In a robot's wrist this hollow shaft joins a mitre gear to a belt pulley, while another shaft of 20 mm turns inside it. Distances run from the point where the gears' axes cross. The gear has a 30 mm bore and ends at 44.5 mm, followed by a 0.5 mm shim. A ball bearing, 35 × 55 × 10 mm, sits at 45 to 55. A shaft seal for 42 mm runs at 102 to 110, and needles that roll directly on a 42 mm track at 111 to 131. The pulley, with a 35 mm bore, fills 133.5 to 157.5; on the sleeve at the belt's other end it is turned round and fills 135.5 to 159.5, 2 mm past the sleeve. Inside it lie the inner shaft's needle bearing and lip seal, both 26 mm outside. Gear and pulley each take a key 6 × 4 × 18 mm. The needles bear 2,950 N, and the torque peaks at 28 N m. The sleeve enters its housing gear end first. Three per robot make 3,000 a year, one of them with a reducer's input in the pulley's place.

Needles rolling on the shaft itself need a hard track, so the sleeve is turned from 16MnCr5, case-hardened and ground on its seats. Torque is no problem: 28 N m in the 30 mm nose gives about 7 MPa.

The outside climbs from the gear's end, 30 to 35 to 42 mm, so the sleeve can be pushed through the seal and the needles from one side. The step at 55 mm is the ball bearing's shoulder. Behind the track it drops to 35 mm again for the pulley.

The bore is 21 mm, half a millimetre clear of the inner shaft all round. It opens to 26 mm under the pulley, and the step at 133.5 mm stops the needle bearing there. Both key seats are 2.5 mm deep and leave 2 mm of wall, the thinnest places of the part.

The part in CadQuery (millimetres):

```python
"""Mitre gear sleeve."""

import cadquery as cq

SNUG = 0.005
LEAD_IN = 0.5
KEY_W, KEY_H, KEY_L, KEY_SEAT = 6, 4, 18, 2.5  # DIN 6885-3; one size serves all shafts and tubes
B6907_BORE, B6907_WIDTH = 35, 10
HK2020_BORE, HK2020_D, HK2020_WIDTH = 20, 26, 20
RNA4907_BORE = 42


def stepped(start, *steps, bore=False):
    """The outline of a shaft or bore from (diameter, end) steps, with a lead-in on every outer corner."""
    way, points = (-1 if bore else 1), []
    for k, (d, end) in enumerate(steps):
        first = k == 0 or way * (d - steps[k - 1][0]) > 3 * LEAD_IN
        last = k == len(steps) - 1 or way * (d - steps[k + 1][0]) > 3 * LEAD_IN
        points += [(d - way * 2 * LEAD_IN, start), (d, start + LEAD_IN)] if first else [(d, start)]
        points += [(d, end - LEAD_IN), (d - way * 2 * LEAD_IN, end)] if last else [(d, end)]
        start = end
    return tuple(points)


def bored(start, *steps):
    return stepped(start, *steps, bore=True)


BELT_W = 20
LANE = BELT_W + 2
PULLEY_FLANGE = 2
PULLEY_W = LANE + PULLEY_FLANGE
CHEEK = 131
INNER_BELT = CHEEK + 2.5
NOSE_BEARING = 45
SLEEVE_SHOULDER = NOSE_BEARING + B6907_WIDTH
SLEEVE_END = INNER_BELT + PULLEY_W
SLEEVE_NOSE, SLEEVE_BORE, SLEEVE_SEAL_WIDTH = 30, HK2020_BORE + 1, 4
SLEEVE_NEEDLES = SLEEVE_END - SLEEVE_SEAL_WIDTH - HK2020_WIDTH
A6_NOSE = 24


def turn(points):
    """Revolves an outline of (diameter, height) about the Z axis."""
    outline = cq.Workplane("XZ").polyline([(d / 2, z) for d, z in points]).close()
    return outline.revolve(360, (0, 0, 0), (0, 1, 0))


def diameter_at(outline, z):
    return next(a[0] for a, b in zip(outline, outline[1:]) if a[1] <= z < b[1])


def key_face(d, z):
    """The floor of a key seat in a shaft."""
    return cq.Plane(origin=(round(d) / 2 - KEY_SEAT, 0, z), xDir=(0, 0, 1), normal=(1, 0, 0))


SLEEVE_OUTSIDE = stepped(
    A6_NOSE,
    (SLEEVE_NOSE + SNUG, NOSE_BEARING),
    (B6907_BORE + SNUG, SLEEVE_SHOULDER),
    (RNA4907_BORE, INNER_BELT),
    (B6907_BORE + SNUG, SLEEVE_END),
)
SLEEVE_INSIDE = bored(A6_NOSE, (SLEEVE_BORE, SLEEVE_NEEDLES), (HK2020_D, SLEEVE_END))
SLEEVE_KEYS = (NOSE_BEARING - 10, INNER_BELT + 13)

result = turn([*SLEEVE_OUTSIDE, *SLEEVE_INSIDE[::-1]])
for z in SLEEVE_KEYS:
    seat = cq.Workplane(key_face(diameter_at(SLEEVE_OUTSIDE, z), z)).slot2D(KEY_L, KEY_W).extrude(KEY_H)
    result = result.cut(seat)
```
